The open rear edge of a thin canopy needs something inside it to keep its arch in shape and to catch a spring latch. Take the latch pin's axis as datum, on the centreline. The canopy's outer surface is 12 mm above it, and the sill 122.5 mm below. The arch is part of a superellipse of power 2.2, with a half width of 139 mm at 179 mm below the pin; the skin is 1.4 mm thick. The 4 mm round-nosed pin comes forward out of the main frame and ends 6 mm past its face. The canopy's edge stands 0.6 mm from that face. The canopy swings down about its front end, 492 mm ahead of that face and 200 mm below the pin, and this piece must then push the pin back by itself. In flight the latch may have to hold 80 N upward. Yearly need: three.

A flat arch can do both jobs: its edge shapes the skin, and its rear face meets the pin. I cut it by laser from 3 mm plywood, about 22 mm deep, and leave a small gap for epoxy under the skin. It ends just above the sill.

Flush with the canopy's rear edge, it occupies 0.6 to 3.6 mm from the main frame. The pin therefore goes right through and 2.4 mm beyond. The plain rear face presses the round nose back in closing. This works because the bow also moves aft as it falls: when its lower edge is level with the pin's top, it is still 14 x 195 / 489 = 5.6 mm ahead of its final place (height and distance from the pivot taken halfway through that fall), or 6.2 mm from the main frame, just past the pin's end. 1 mm lower it is 5.8 mm from the frame, and so it meets the nose and not the pin's side.

The pin enters a slot 7 mm wide and 5 mm high. It leaves 1.5 mm each way for sideways error, but only 0.5 mm for the canopy to rise. Under 80 N the plywood bears 80 / (4 x 3) = 6.7 MPa. The 9.5 mm left below the slot shears at 80 / (2 x 9.5 x 3) = 1.4 MPa.

The model, in build123d:

```python
"""Canopy bow. Holds the canopy's rear edge in shape, and takes the latch's pin; its rear face presses the pin back as the canopy swings down.
Drawn lying flat: x to the left, y up, z forward from the rear face. The pin's axis is at x = 0, y = 437."""

import math
from bisect import bisect
from itertools import accumulate
from build123d import *

FUSELAGE = [(-565, 33, 277, 347, 312), (-500, 47, 255, 363, 308), (-400, 70, 218, 386, 300), (-300, 92, 178, 406, 290), (-200, 112, 146, 423, 281),
            (-100, 127, 125, 437, 273), (0, 136, 113, 446, 266), (120, 139, 106, 449, 258), (250, 134, 104, 432, 243), (370, 120, 104, 393, 222),
            (450, 105, 105, 349, 204), (520, 88, 108, 302, 189), (580, 69, 113, 257, 176), (625, 52, 121, 220, 168)]
FULLNESS = (2.2, 2.5)  # of the sections, above and below the widest line
NOSE_X = 603
MAIN_X = 120
SILL_Z, SILL_FALL = 315, 14  # at the main frame; degrees
PLY = 3
FRAME_RIM = 24
CANOPY_GAP, CANOPY_WALL, GLUE_GAP = 0.6, 1.4, 0.15  # the wall is what a 2 mm sheet thins to
CANOPY_X = (MAIN_X + PLY / 2 + CANOPY_GAP, NOSE_X - CANOPY_GAP)
LATCH_EYE = (7, 5)
LATCH_DROP = 12


def superellipse(x, half, z0, z1, mid):
    """The outline across the fuselage at x: an upper and a lower curve that meet on the widest line."""
    edges = []
    for high, power in zip((z1 - mid, z0 - mid), FULLNESS):
        turns = [k * math.pi / 400 for k in range(401)]
        fine = [Vector(x, half * math.copysign(abs(math.cos(t)) ** (2 / power), math.cos(t)), mid + high * (math.sin(t) ** (2 / power) if 0 < k < 400 else 0)) for k, t in enumerate(turns)]
        run = [0, *accumulate((b - a).length for a, b in zip(fine, fine[1:]))]
        spots = [(bisect(run, s := run[-1] * k / 12) - 1, s) for k in range(1, 12)]
        points = [fine[0], *(fine[i] + (fine[i + 1] - fine[i]) * ((s - run[i]) / (run[i + 1] - run[i])) for i, s in spots), fine[-1]]
        ways = [Vector(0, 0, way * high).normalized() * (run[-1] / 12) for way in (1, -1)]
        edges.append(Edge.make_spline(points, ways, parameters=list(range(13)), scale=False))
    return Wire(edges)


def row_at(x, wall=0):
    """The fuselage's row at x, on curves that pass through the given rows and never overshoot them, or the row one wall inside it."""
    rates = [[(v - u) / (b[0] - a[0]) for u, v in zip(a, b)] for a, b in zip(FUSELAGE, FUSELAGE[1:])]
    slopes = [rates[0], *([2 * p * q / (p + q) if p * q > 0 else 0 for p, q in zip(a, b)] for a, b in zip(rates, rates[1:])), rates[-1]]
    k = min(max(bisect([r[0] for r in FUSELAGE], x) - 1, 0), len(rates) - 1)
    h = FUSELAGE[k + 1][0] - FUSELAGE[k][0]
    t, ends = (x - FUSELAGE[k][0]) / h, list(zip(FUSELAGE[k], FUSELAGE[k + 1], slopes[k], slopes[k + 1]))
    row = [(1 + 2 * t) * (1 - t) ** 2 * a + t * (1 - t) ** 2 * h * p + t * t * (3 - 2 * t) * b + t * t * (t - 1) * h * q for a, b, p, q in ends]
    lean = [math.hypot(1, 6 * t * (1 - t) * (b - a) / h + (1 - t) * (1 - 3 * t) * p + t * (3 * t - 2) * q) for a, b, p, q in ends]
    return (x, row[1] - wall * lean[1], row[2] + wall * lean[2], row[3] - wall * lean[3], row[4])


def sill_z(x):
    return SILL_Z - (x - MAIN_X) * math.tan(math.radians(SILL_FALL))


LATCH_AT = Pos(MAIN_X - PLY / 2, 0, row_at(MAIN_X)[3] - LATCH_DROP)  # on the pin's axis, where it leaves its case


def flat_section(x, wall=0):
    """The hull's section laid flat: the aircraft's y along x, its z along y."""
    return Face(Plane.YZ.offset(x).to_local_coords(superellipse(*row_at(x, wall))))


x = CANOPY_X[0] + PLY / 2
with BuildPart() as p:
    with BuildSketch():
        add(flat_section(x, CANOPY_WALL + GLUE_GAP + 0.1))
        add(flat_section(x, FRAME_RIM), mode=Mode.SUBTRACT)
        with Locations((0, sill_z(CANOPY_X[0]) + GLUE_GAP)):
            Rectangle(400, 300, align=(Align.CENTER, Align.MAX), mode=Mode.SUBTRACT)
        with Locations((0, LATCH_AT.position.Z)):
            SlotOverall(*LATCH_EYE, mode=Mode.SUBTRACT)
    extrude(amount=PLY, dir=(0, 0, 1))

result = p.part
```
